Where the ram of a press actuator leaves its housing, a wiper has to keep metal dust out. This part holds the wiper and closes the housing's end. 80 are needed a year.

All heights count from the housing's end face:
- housing: face 170 mm across, with a spigot 149.92 mm across and 2 mm high; six M4 threads, 12 deep, on a 160 mm circle
- wiper: metal-cased, 140 x 150 x 8 mm, to be held from both sides; its rubber lip rises 4.5 mm above the case and is up to 143.4 mm across
- ram: 140 mm across, sliding at 56 mm/s; it must not touch this part
- tool flange on the ram: 142 mm across, comes down to 23 mm at the rear stop
- frame: the part sits in a bore of 198 mm
- load: only the wiper's drag

With only a wiper's drag to carry, the ring needs accuracy more than strength. It is turned from C45 tube, parted off and blackened.

One bore of 150 mm does two jobs. Its first 2 mm centre on the housing's spigot, and the next 8 mm take the wiper's case as a press fit. Turned in one cut, both are coaxial with the ram. Above, the bore narrows to 144: the lip stops the wiper from leaving and still clears the ram by 2 mm all round. The wiper's rubber lip stands in this bore with 0.3 mm to spare all round, and ends 0.5 mm below the ring's top. The housing's spigot holds the wiper from below.

The ring is 15 mm high, which leaves 8 mm to the tool flange at the rear stop. At 171 mm across, it covers the housing's end. Six screw heads lie in counterbores 7.5 mm across and 5 deep, so that none stands proud toward the tool. The counterbores lie above the wiper's seat, where the ring's wall is thickest.

The part in OpenSCAD (millimetres):

```openscad
// Nose ring.

$fn = 96;

CLEARANCE = 4.5;  // M4
EDGE = 0.5;
LEAD_IN = 1;
TUBE_BORE = 150;
NOSE_SPIGOT = 2;
NOSE_RING_D = 171;
NOSE_RING_H = 15;
NOSE_RING_BORE = 144;
WIPER_H = 8;
NOSE_CIRCLE = 160;
NOSE_SCREWS = 6;
NOSE_SINK_D = 7.5;
NOSE_SINK = 5;

eps = 0.01;

// Half section: up the outside, then down the inside.
module section() {
    r = NOSE_RING_D / 2;
    tube_r = TUBE_BORE / 2;
    bore_r = NOSE_RING_BORE / 2;
    step_z = NOSE_SPIGOT + WIPER_H;

    polygon([
        [r - EDGE, 0],
        [r, EDGE],
        [r, NOSE_RING_H - LEAD_IN],
        [r - LEAD_IN, NOSE_RING_H],
        [bore_r + EDGE, NOSE_RING_H],
        [bore_r, NOSE_RING_H - EDGE],
        [bore_r, step_z],
        [tube_r, step_z],
        [tube_r, EDGE],
        [tube_r + EDGE, 0]
    ]);
}

// Counterbored through hole, sunk from the top face.
module screw_hole() {
    translate([0, 0, -eps])
        cylinder(d = CLEARANCE, h = NOSE_RING_H + 2 * eps);
    translate([0, 0, NOSE_RING_H - NOSE_SINK])
        cylinder(d = NOSE_SINK_D, h = NOSE_SINK + eps);
}

difference() {
    rotate_extrude($fn = 360) section();

    for (k = [0 : NOSE_SCREWS - 1])
        rotate([0, 0, (180 + 360 * k) / NOSE_SCREWS])
            translate([NOSE_CIRCLE / 2, 0, 0])
                screw_hole();
}
```
